A children's robot car needs a face: an upright plate at the front of its deck that holds an ultrasonic ranger and shows the club's sign, a cat. Heights are from the deck's top, widths from the middle.

- Ranger: two eyes 16 mm across and 25 mm apart; screw holes on 41 x 16.5 mm round the same centre. Eyes 20 to 30 mm up.
- Deck: 3 mm thick. In the plate's plane it has two 3.4 mm holes at ±7 mm, and two slots 3.2 mm wide from ±11 to ±29 mm. Two more slots, 3.5 mm wide from ±15 to ±35.5 mm, lie 12.2 mm behind that plane.
- Height up to 65 mm.
- Pupils push and bump it, so it must not tip or slide, and it must come off with a screwdriver for repair.
- Dry indoor use. 3,000 a year, from a shop with a sheet laser.

A flat face with holes is laser work, so I cut it from 3 mm acrylic, which fits the deck's 3.2 mm slots. The outline is a cat's head about 61 mm wide and 46.5 mm high, and the ranger's eyes become the cat's, in 17.5 mm openings 24 mm up.

Threads in the edge of a 3 mm acrylic sheet would split it. Instead, two T-slots at ±7 mm each hold an M3 nut 3 mm above the lower edge, and a screw comes up through the deck. An M3 x 10 reaches 7 mm into the 10 mm slot. The nut bears on only about 1 mm of ledge at each side, so the ledges end in round reliefs and the screws are driven just snug: 0.1 N m already pulls about 100 / (0.2 x 3) = 170 N.

Two tabs, 4.5 mm wide and 3 mm deep, stand in the deck's slots and keep the foot from sliding forward or back. They don't stop it tipping: with 0.2 mm of play over 3 mm of depth, the ears could lean 0.2 / 3 x 46 = 3 mm before the tabs jam. The two screws resist that, by pulling the 3 mm thick foot flat onto the deck: 2 x 170 x 1.5 = 510 N mm, or 510 / 46 = 11 N at the ears. The car weighs only about 5 N with its cells, so if it stands free it slides away first. If it is held, a harder push there lifts one edge of the foot, loads the ledges further and may crack them.

Pupils do hold the car, and a firm finger gives some 30 N, so as drawn the plate misses the need not to tip. It must get two aluminium blocks behind it, 10 mm wide, 20 mm deep and 12 mm high, which stay under the ranger's board. Each is tapped for two more M3 x 10: one through a new 3.4 mm hole in the plate, at ±19 mm and 8 mm up, and one up through the deck's rear slot, 10.7 mm behind the plate's back. Pushed back with 30 N, the ears then pull with 30 x 46 / (20 - 10.7) = 148 N on the two deck screws together, and with 30 x (46 - 12) / (12 - 8) = 255 N on the two in the plate. At 0.2 N m each of these screws clamps with 200 / (0.2 x 3) = 330 N, so the blocks stay flat. The sheet is weakest across the eyes, where it sees 30 x 22 / 37 = 18 MPa, about a quarter of acrylic's strength. A screwdriver still takes it all off.

The part in CadQuery (millimetres):

```python
"""Sensor plate, drawn lying flat: x runs from the middle, y up from the deck's top, z through the sheet."""

import cadquery as cq

CUT_PLAY = 0.3
M3_CUT = 3.4
NUT_FLATS = 5.5
NUT_H = 2.4
SHEET = 3
SMALL_D = 2.4
WINDOW_R = 1.2
FACE_CHIN, FACE_CROWN = 14, 43.5
FACE_CHEEK = [(24.3, 6), (27.2, 12.5), (29.3, 20), (30.5, 33)]
EAR_TIP, EAR_ROOT = (27.7, 47), (21, 39.5)
EYE_Z, EYE_PITCH, EYE_D, RANGER_HOLES = 24, 25, 17.5, (41, 16.5)  # HC-SR04 ranger
BROW, MOUTH = (10, 2.8), (10.3, 5)
T_SLOT_Y, T_SLOT_H, T_NUT_Z = 7, 10, 3
T_RELIEF, FACE_TAB_Y = 1, (12, 16.5)  # the tabs stand in the inner ends of the deck's front slots


def make_sensor_plate():
    # the crown's arc is level at the middle
    crown_drop = FACE_CROWN - EAR_ROOT[1]
    crown_r = (EAR_ROOT[0] ** 2 + crown_drop**2) / (2 * crown_drop)
    plate = (
        cq.Workplane("XY")
        .lineTo(FACE_CHIN, 0)
        .tangentArcPoint(FACE_CHEEK[0], relative=False)
        .threePointArc(FACE_CHEEK[1], FACE_CHEEK[2])
        .threePointArc(FACE_CHEEK[3], EAR_TIP)
        .lineTo(*EAR_ROOT)
        .radiusArc((0, FACE_CROWN), -crown_r)
        .close()
        .extrude(SHEET)
        .mirror("YZ", union=True)
    )
    plate = plate.edges("|Z and >Y").fillet(0.5)
    plate = plate.edges("|Z").filter(lambda e: abs(e.Center().y - EAR_ROOT[1]) < 0.01).fillet(2)

    tabs = (
        cq.Workplane("XY")
        .rarray(sum(FACE_TAB_Y), 1, 2, 1)
        .rect(FACE_TAB_Y[1] - FACE_TAB_Y[0], 2 * SHEET)
        .extrude(SHEET)
    )
    plate = plate.union(tabs).edges("|Z and <Y").chamfer(0.5)

    ranger = cq.Workplane("XY", origin=(0, EYE_Z, 0))
    plate = plate.cut(ranger.rarray(EYE_PITCH, 1, 2, 1).circle(EYE_D / 2).extrude(SHEET))
    plate = plate.cut(ranger.rarray(*RANGER_HOLES, 2, 2).circle(SMALL_D / 2).extrude(SHEET))
    for size, way in ((BROW, 1), (MOUTH, -1)):
        window = cq.Sketch().rect(*size).vertices().fillet(WINDOW_R)
        plate = plate.cut(
            cq.Workplane("XY", origin=(0, EYE_Z + way * RANGER_HOLES[1] / 2, 0))
            .placeSketch(window)
            .extrude(SHEET)
        )

    # T-slots for ISO 4032 M3 nuts, with round reliefs where the ledges end
    stems = (
        cq.Workplane("XY", origin=(0, T_SLOT_H / 2, 0))
        .rarray(2 * T_SLOT_Y, 1, 2, 1)
        .rect(M3_CUT, T_SLOT_H)
        .extrude(SHEET)
    )
    nuts = (
        cq.Workplane("XY", origin=(0, T_NUT_Z + (NUT_H + CUT_PLAY) / 2, 0))
        .rarray(2 * T_SLOT_Y, 1, 2, 1)
        .rect(NUT_FLATS + CUT_PLAY, NUT_H + CUT_PLAY)
        .extrude(SHEET)
    )
    reliefs = (
        cq.Workplane("XY", origin=(0, T_NUT_Z + T_RELIEF / 2, 0))
        .rarray(2 * T_SLOT_Y, 1, 2, 1)
        .slot2D(NUT_FLATS + CUT_PLAY + T_RELIEF, T_RELIEF)
        .extrude(SHEET)
    )
    return plate.cut(stems).cut(nuts).cut(reliefs)


result = make_sensor_plate()
```
